A stepper motor drives a pulley shaft directly, and this bracket joins the motor to the pulley's housing. Measure outward from the housing's side, on the shaft's axis.

The housing has four M3 threads on a 31 mm square and a 22 H7 pilot, open from -0.1 to -2.1 mm. The 14 mm shaft ends at 25.5 mm. A disc coupling, 32 mm across, lies from 12.5 to 46.5 mm; its clamp screws need a key from the side, and it takes no offset.

The NEMA 23 motor is 56.4 mm square, with a 38.1 x 1.6 mm pilot and four holes on a 47.14 mm square. Its shaft is 21 mm long, and the coupling must grip at least 10 mm of it.

The heaviest motor weighs 1.1 kg, is 80 mm long and gives 2.2 N m. Indoor use, 300 a year.

Alignment rules this piece. I mill it from a block of 6061-T6, and bore the shaft hole together with the spigot. That hole is then the datum for the motor's seat.

The spigot is 21.98 mm wide and 1.8 mm long, so it centres in the pilot without touching its floor. The motor's seat is 38.2 mm. Its small play lets the motor settle on the coupling before its screws are tightened.

A length of 56 mm puts 11.5 mm of motor shaft in the coupling. Two walls 4.5 mm thick stand 45 mm apart, and the other two sides are open for the clamp key. The heaviest motor's centre lies 96 mm out and bends the bracket with only 1 N m.

The head is 8 mm thick and tapped M4 for the motor. Four 4.2 mm holes through it let a straight driver reach the M3 screws in the foot.

The part in CadQuery (millimetres):

```python
"""Motor bracket."""

import cadquery as cq

CLEAR = {3: 3.4, 4: 4.5, 5: 5.5}
LEAD_IN = 0.3  # chamfer of the spigot and the motor's seat
SIDE_HOLES = 31
MOTOR_HOLES = 47.14
MOTOR_CORNER = 3
BRACKET_L, BRACKET_W, BRACKET_WALL, BRACKET_WALL_W, BRACKET_R = 56, 54, 4.5, 41, 4.2
BRACKET_FOOT_T, BRACKET_FOOT_W, BRACKET_HEAD_T, BRACKET_HEAD_S = 6, 46, 8, 57
BRACKET_BORE, BRACKET_SEAT_D, BRACKET_SPIGOT_D, BRACKET_SPIGOT, KEY_HOLE_D = 16, 38.2, 21.98, 1.8, 4.2
LOW = (True, True, False)

window_l = BRACKET_L - BRACKET_FOOT_T - BRACKET_HEAD_T
head = (
    cq.Workplane("XY", origin=(0, 0, BRACKET_L - BRACKET_HEAD_T))
    .box(BRACKET_HEAD_S, BRACKET_HEAD_S, BRACKET_HEAD_T, centered=LOW)
    .edges("|Z")
    .fillet(MOTOR_CORNER)
)
window = (
    cq.Workplane("XY", origin=(0, 0, BRACKET_FOOT_T))
    .box(BRACKET_W - 2 * BRACKET_WALL, BRACKET_WALL_W, window_l, centered=LOW)
    .edges("|Y")
    .fillet(BRACKET_R)
)
spigot = cq.Workplane("XY").circle(BRACKET_SPIGOT_D / 2).extrude(-BRACKET_SPIGOT)

bracket = (
    cq.Workplane("XY")
    .box(BRACKET_W, BRACKET_FOOT_W, BRACKET_FOOT_T, centered=LOW)
    .union(cq.Workplane("XY").box(BRACKET_W, BRACKET_WALL_W, BRACKET_L, centered=LOW))
    .union(head)
    .cut(window)
    .union(spigot)  # centres it in the housing's pilot
    .faces("<Z")
    .edges()
    .chamfer(LEAD_IN)
)
bracket = (
    bracket.faces("<Z")
    .workplane()
    .hole(BRACKET_BORE, BRACKET_FOOT_T + BRACKET_SPIGOT)
    .rarray(SIDE_HOLES, SIDE_HOLES, 2, 2)
    .hole(CLEAR[3], BRACKET_FOOT_T + BRACKET_SPIGOT)
)
bracket = (
    bracket.faces(">Z")
    .workplane(origin=(0, 0, BRACKET_L))
    .hole(BRACKET_SEAT_D, BRACKET_HEAD_T)
    .faces(">Z")
    .edges(cq.selectors.RadiusNthSelector(-1))
    .chamfer(LEAD_IN)
)
bracket = (
    bracket.faces(">Z")
    .workplane(origin=(0, 0, BRACKET_L))
    .rarray(MOTOR_HOLES, MOTOR_HOLES, 2, 2)
    .hole(4, BRACKET_HEAD_T)
    .rarray(SIDE_HOLES, SIDE_HOLES, 2, 2)  # a straight driver reaches the four screws through these
    .hole(KEY_HOLE_D, BRACKET_HEAD_T)
)

result = bracket
```
